Covers keep spray and brush water down on a solar washing robot. This one roofs the 250 mm section of a brush beside an arm.

Datum: the brush's axis; x outward from the robot, y up.
- Brush: 160 mm across.
- A grip tube, 15.9 mm across, runs at x −36, y 87. A gloved hand must reach it from above, at mid-length.
- A spray pipe of the same size runs at x 74, y 64. Its nozzles point down and outward to the glass, from under the front edge. A water fitting 17 mm across may rise from it, 22 mm from either end.
- Ribs 7.94 mm thick stand flush with both ends. They will be cut to fit the cover and take M4 screws.
- A rubber skirt hangs on the robot's side, and a 9 mm strip is riveted along the front.
- Fits any of four places. 400 a year, no press tools.

Four bends make a roof over brush and pipes: back wall, back slope, top, front slope and a short front lip. I use 1.5 mm 5052, laser-cut and bent from its edges inward. Bends stiffen the sheet along its length and the ribs hold its shape.

The top lies 101 mm above the axis, about 5 mm over the grip tube. The front lip ends at y 62, so the nozzles spray out beneath it. The back wall goes down to y −20 and carries the skirt.

The hand hole runs across the bend above the grip tube, 122 mm long and some 90 mm round the bend, with 20 mm corners. The hand then closes on the tube, and the sheet bears no lifting load. But the bristles pass only 6 mm under the tube, so the fingers sink into them, and the hole leaves a brush that turns at 300 rpm open to the hand. A guard under the tube would shut the fingers out too. So each cover gets a hand-warning sign, 50 mm square, with the words "Main switch off first". It is printed on weatherproof film and stuck on the flat top beside the hole, where 64 mm are free up to the cover's end. The sign only warns: the robot's main switch must be off, and the brush at rest, before anyone reaches in.

Each end has a 22 mm hole above the spray pipe. With a fitting possible at either end, one symmetrical piece suits all four places. Four M4 screws per rib hold it.

The model, in build123d:

```python
"""Short hood. A hand-warning sign, 50 square, is stuck on its top beside the hand hole."""

import math
from build123d import *

PLATE = 7.94
THIN = 1.52
HOOD_BEND_R = 2
CLEAR = {3: 3.4, 4: 4.5, 5: 5.5, 6: 6.6, 8: 9, 12: 13}
HOOD_SHORT = 250
HOOD_BACK, HOOD_CREST, HOOD_BROW, HOOD_FRONT, HOOD_TOP = -105, -43, 30, 95, 101  # middle of the sheet
HOOD_SLOPES, HOOD_HEM, HOOD_LIP = (30, 20), -20, 62
HAND_HOLE, HAND_HOLE_L, HAND_HOLE_R, DRIP_HOLE = (45, 46), 122, 20, 4
CORNER_HOLE_D, CORNER_HOLE_IN, CORNER_HOLE_AT = 22, 22, 47
STRIP_AT = 62.5
RIVET_IN = 40
RIVET_D = 3
SKIRT_SCREW_Y = -8
WALL_SCREW_Y = 35
DOWN = (Align.CENTER, Align.CENTER, Align.MAX)
BOTH = (-1, 1)


def polar(r, angle):
    return r * math.cos(math.radians(angle)), r * math.sin(math.radians(angle))


def facing(point, way):
    """A place whose z points along way."""
    return Plane(point, z_dir=way).location


def bent_section(path, thickness, radius):
    """Bent sheet seen along its bends; path is the middle of the sheet."""
    with BuildSketch() as section:
        with BuildLine():
            FilletPolyline(*path, radius=radius + thickness / 2)
        trace(line_width=thickness)
    return section.sketch


def drilled(places, d, depth):
    with Locations(*places):
        Cylinder(d / 2, depth, align=DOWN, mode=Mode.SUBTRACT)


def on_level(x, height, y=0, slope=0):
    """Plane on a sheet that falls by slope toward +x; its y runs along the bends, toward -z."""
    return Plane((x, height, -y), x_dir=(*polar(1, -slope), 0), z_dir=(*polar(1, 90 - slope), 0))


def hood_path(inward=0):
    """Back wall, back slope, top, front slope and lip, so far inside the middle of the sheet."""
    back, front = (math.radians(a) for a in HOOD_SLOPES)
    x0, x3, top = HOOD_BACK + inward, HOOD_FRONT - inward, HOOD_TOP - inward
    x1, x2 = HOOD_CREST + inward * math.tan(back / 2), HOOD_BROW - inward * math.tan(front / 2)
    return [(x0, HOOD_HEM), (x0, top - (x1 - x0) * math.tan(back)), (x1, top), (x2, top), (x3, top - (x3 - x2) * math.tan(front)), (x3, HOOD_LIP)]


BACK_SLOPE, FRONT_SLOPE = on_level(HOOD_CREST, HOOD_TOP, slope=-HOOD_SLOPES[0]), on_level(HOOD_BROW, HOOD_TOP, slope=HOOD_SLOPES[1])
HOOD_SCREWS = [plane.location * Pos(along, 0, THIN / 2) for plane, along in ((BACK_SLOPE, -21), (BACK_SLOPE, -42), (FRONT_SLOPE, 40))]
HOOD_SCREWS.append(facing((HOOD_BACK - THIN / 2, WALL_SCREW_Y, 0), (-1, 0, 0)))
STRIP_PLACE = FRONT_SLOPE.location * Pos(STRIP_AT, 0, THIN / 2)
SKIRT_SCREW = facing((HOOD_BACK - THIN / 2, SKIRT_SCREW_Y, 0), (-1, 0, 0))


def skirt_holes(length):
    return [(PLATE - length) / 2, 0, (length - PLATE) / 2]


def rivets(length):
    return [(0, s * (length / 2 - RIVET_IN)) for s in (-1, 0, 1)]


length = HOOD_SHORT

with BuildPart() as part:
    extrude(bent_section(hood_path(), THIN, HOOD_BEND_R), length / 2, both=True)
    for plane, width, side in zip((BACK_SLOPE, on_level(HOOD_CREST, HOOD_TOP)), HAND_HOLE, BOTH):
        with BuildSketch(plane):  # the hand hole runs through the crest
            RectangleRounded(2 * width, HAND_HOLE_L, HAND_HOLE_R)
            with Locations((side * (width + 2 * DRIP_HOLE), 0)):
                Circle(DRIP_HOLE / 2)
        extrude(amount=2 * THIN, both=True, mode=Mode.SUBTRACT)
    drilled([FRONT_SLOPE.location * Pos(CORNER_HOLE_AT, s * (length / 2 - CORNER_HOLE_IN), THIN) for s in BOTH], CORNER_HOLE_D, 2 * THIN)
    drilled([Pos(0, 0, s * (length - PLATE) / 2) * at for s in BOTH for at in HOOD_SCREWS], CLEAR[4], THIN)
    drilled([Pos(0, 0, z) * SKIRT_SCREW for z in skirt_holes(length)], CLEAR[4], THIN)
    drilled([STRIP_PLACE * Pos(*at) for at in rivets(length)], RIVET_D + 0.1, THIN)

result = part.part
```
